Design the outer shell of a toy robot's shoulder drum. It closes the drum and clamps the arm in it.

Datum: the shoulder's axis at the seam; x toward the hand, z outward.
- Inner shell: 35 mm across, 1.5 wall, with a tongue 0.9 high on the inner half of the wall. Screw wells at x ±11 end at z -3. Screws of 2.3 mm come through them with 5.5 mm of thread to spare.
- The elbow, a square sleeve 17 high, reaches out to z 9.2 and runs from x -2.5 out through the drum's wall. It has a 7.3 mm hole across it at x 11.
- A guard round the drum's back has a tab 8 wide that lies from z 0 to 1 and rings the axis of the rear screw with a 5.1 mm hole.
- A child may push the hand sideways with 20 N, 61.5 mm out.

The same part must serve left and right arms: 200,000 a year.

The sideways push decides the inside. The elbow can bear on the drum's wall, about 16.5 mm out, and on a rib at x 0. The rib then carries 20 x 45 / 16.5 = 55 N and the wall 75 N. So a 1.2 mm rib across the shell is notched for the sleeve, and a second rib along the sleeve ties it to the front screw post and the wall.

The shell is an ABS moulding, a dome 21 mm high with a 1.5 mm wall. Its seam carries a rebate for the inner shell's tongue and notches for sleeve and tab. It is the same above and below the arm, so one mould serves both sides.

Two screw posts, 4.8 mm across, reach 3 mm past the seam to the wells. The rear one passes through the guard's ring and holds it. The front one passes through the sleeve's 7.3 mm hole, where two fins widen it to 6.9 mm to take up the slack. Six studs stand on the dome.

The part in CadQuery (millimetres):

```python
"""Shoulder outer."""

import math
import cadquery as cq

WALL, SUNK = 1.5, 0.5  # SUNK: how near the outside a rib or post ends
DRAFT = 1.0
RIB_DRAFT = 0.6
BEVEL_ANGLE, BEVEL_DRAFT = 30, 3  # where the mould's cavity and core shut on each other, at the mouth of a notch whose sides stay square
ROOT_R = 0.4
RIB, THIN_RIB, LIP, PLAY = 1.2, 1.0, 0.9, 0.1  # THIN_RIB: of the fins on the front post
SMALL_SCREW = (2.3, 7, 4.4, 1.91)
DRUM_R, DRUM_OUT, DOME_TOP = 17.5, 6, 21
DOME_STUD_R, DOME_STUD_Z, DOME_STUD_D = 12.4, 17.7, 5.2
BAND_TAB = (8, 1)
DRUM_SCREWS = [(-11, 0), (11, 0)]
DRUM_JOINT = -3
LINK_HIGH = 17
LINK_WIDE = 18.4
LINK_ROOM, LINK_BEVEL_X = 0.12, 14.2  # in the drum's notch, and where the bevels on its edges start
LINK_HOLE_D = 7.3


def polar(radius, angle, about=(0, 0)):
    return about[0] + radius * math.cos(math.radians(angle)), about[1] + radius * math.sin(math.radians(angle))


def slope(angle):
    return math.tan(math.radians(angle))


def bar(plane, low, high, z0, z1, start, end, angle):
    """A bar from start to end along the plane's normal, low to high wide at z0, narrowing toward z1."""
    inset = (z1 - z0) * slope(angle)
    return (
        cq.Workplane(plane)
        .workplane(offset=start)
        .polyline([(low, z0), (high, z0), (high - inset, z1), (low + inset, z1)])
        .close()
        .extrude(end - start)
    )


def post(d, at, tip, root):
    """A round post of diameter d at its tip, growing toward its root."""
    high = root - tip
    return cq.Workplane(obj=cq.Solid.makeCone(d / 2, d / 2 + high * slope(RIB_DRAFT), high, cq.Vector(*at, tip), cq.Vector(0, 0, 1)))


def pilot(screw, at, mouth, bottom, lead=0.3):
    """A screw hole with draft and a lead-in chamfer."""
    wide = 0.4 * screw[0]
    narrow = wide - (bottom - mouth) * slope(RIB_DRAFT)
    return (
        cq.Workplane("XZ")
        .polyline([(0, mouth), (wide + lead, mouth), (wide, mouth + lead), (narrow, bottom), (0, bottom)])
        .close()
        .revolve(360, (0, 0), (0, 1))
        .translate((*at, 0))
    )


def shoulder_skin(inset=0):
    """The domed outer half of a shoulder drum."""
    r = DRUM_R - inset
    return (
        cq.Workplane("XZ")
        .moveTo(r, 0)
        .lineTo(r - DRUM_OUT * slope(DRAFT), DRUM_OUT)
        .threePointArc(polar(r - 0.6, 40, (0, DRUM_OUT - 0.8)), (5 - inset / 4, DOME_TOP - inset))
        .lineTo(0, DOME_TOP - inset)
        .lineTo(0, 0)
        .close()
        .revolve(360, (0, 0), (0, 1))
    )


half, notch_top = LINK_HIGH / 2 + LINK_ROOM, LINK_WIDE / 2 + PLAY
keel_tip = LINK_WIDE / 2 + 2 * PLAY
sunk_skin = shoulder_skin(SUNK)

# The dome, with its studs
stud = (
    cq.Workplane(obj=cq.Solid.makeCone(DOME_STUD_D / 2, DOME_STUD_D / 2 - 6 * slope(4), 6, cq.Vector(0, 0, DOME_STUD_Z - 6), cq.Vector(0, 0, 1)))
    .faces(">Z")
    .edges()
    .fillet(2)
    .val()
)
studs = cq.Workplane().polarArray(DOME_STUD_R, 0, 360, 6).eachpoint(lambda place: stud.moved(place))
shell = shoulder_skin().union(studs).cut(shoulder_skin(WALL))

# A rib across the shell, notched for one end of the elbow link
saddle = bar("XZ", -RIB / 2, RIB / 2, LIP + 0.5, DOME_TOP, -DRUM_R, DRUM_R, -RIB_DRAFT).cut(
    bar("YZ", -half, half, 0, notch_top, -2, 2, RIB_DRAFT)
)
# A rib along the elbow link, from the saddle through the screw post to the wall
keel = bar("YZ", -RIB / 2, RIB / 2, keel_tip, DOME_TOP, 0, DRUM_R, -RIB_DRAFT)
shell = shell.union(saddle.intersect(sunk_skin)).union(keel.intersect(sunk_skin))


def at_root(edge):
    """Whether a long edge is at the root of the saddle or keel, and not at a tip or in the saddle's notch."""
    middle = edge.positionAt(0.5)
    beside_saddle = 0.5 < abs(middle.x) < 0.9
    beside_keel = middle.x > 0 and 0.5 < abs(middle.y) < 0.9
    tip = keel_tip if abs(middle.y) < half + 0.4 else LIP + 0.5
    return edge.Length() > 2 * RIB and (beside_saddle or beside_keel) and middle.z > tip + 0.1


shell = shell.edges().filter(at_root).fillet(ROOT_R)

# Openings in the seam for the elbow link and for the band's tabs
link_notch = bar("YZ", -half, half, 0, notch_top, DRUM_SCREWS[1][0], DRUM_R + 3, RIB_DRAFT)
# Bevels on the two outer edges of the notch. The core shuts on the cavity along them
reach, flare = 2.5, 2.5 * slope(BEVEL_ANGLE)
bevels = (
    cq.Workplane()
    .polyline([
        (LINK_BEVEL_X, -half),
        (LINK_BEVEL_X + reach, -half - flare),
        (LINK_BEVEL_X + reach, half + flare),
        (LINK_BEVEL_X, half),
    ])
    .close()
    .extrude(notch_top, taper=BEVEL_DRAFT)
)
tab_notch = (
    cq.Workplane(origin=(-DRUM_R - 3, 0, 0))
    .box(5.5, BAND_TAB[0] + 2 * PLAY, BAND_TAB[1] + 0.05, centered=(False, True, False))
)
shell = shell.cut(link_notch.union(bevels)).cut(tab_notch)

# The rebate along the seam
rebate = cq.Workplane().circle(DRUM_R - WALL / 2 + PLAY / 2).circle(DRUM_R - WALL - 0.4).extrude(LIP + PLAY)
shell = shell.cut(rebate)

for at in DRUM_SCREWS:
    shell = shell.union(post(2.1 * SMALL_SCREW[0], at, DRUM_JOINT, 0))

# Two fins on the front post fill the hole in the elbow's sleeve, which the inner shell's well fills on its side
x, reach = DRUM_SCREWS[1][0], LINK_HOLE_D / 2 - 0.2
fin_tip, fin_root = DRUM_OUT / 2, LINK_WIDE / 2 + SUNK
fins = bar("XZ", x - reach, x + reach, fin_tip, fin_root, -2, 2, -RIB_DRAFT).intersect(
    bar("YZ", -THIN_RIB / 2, THIN_RIB / 2, fin_tip, fin_root, 0, DRUM_R, -RIB_DRAFT)
)
shell = shell.union(fins)
for at in DRUM_SCREWS:
    shell = shell.union(
        post(2.1 * SMALL_SCREW[0] + 2 * -DRUM_JOINT * slope(RIB_DRAFT), at, 0, DOME_TOP).intersect(sunk_skin)
    )
for at in DRUM_SCREWS:
    shell = shell.cut(pilot(SMALL_SCREW, at, DRUM_JOINT, 15))

result = shell
```
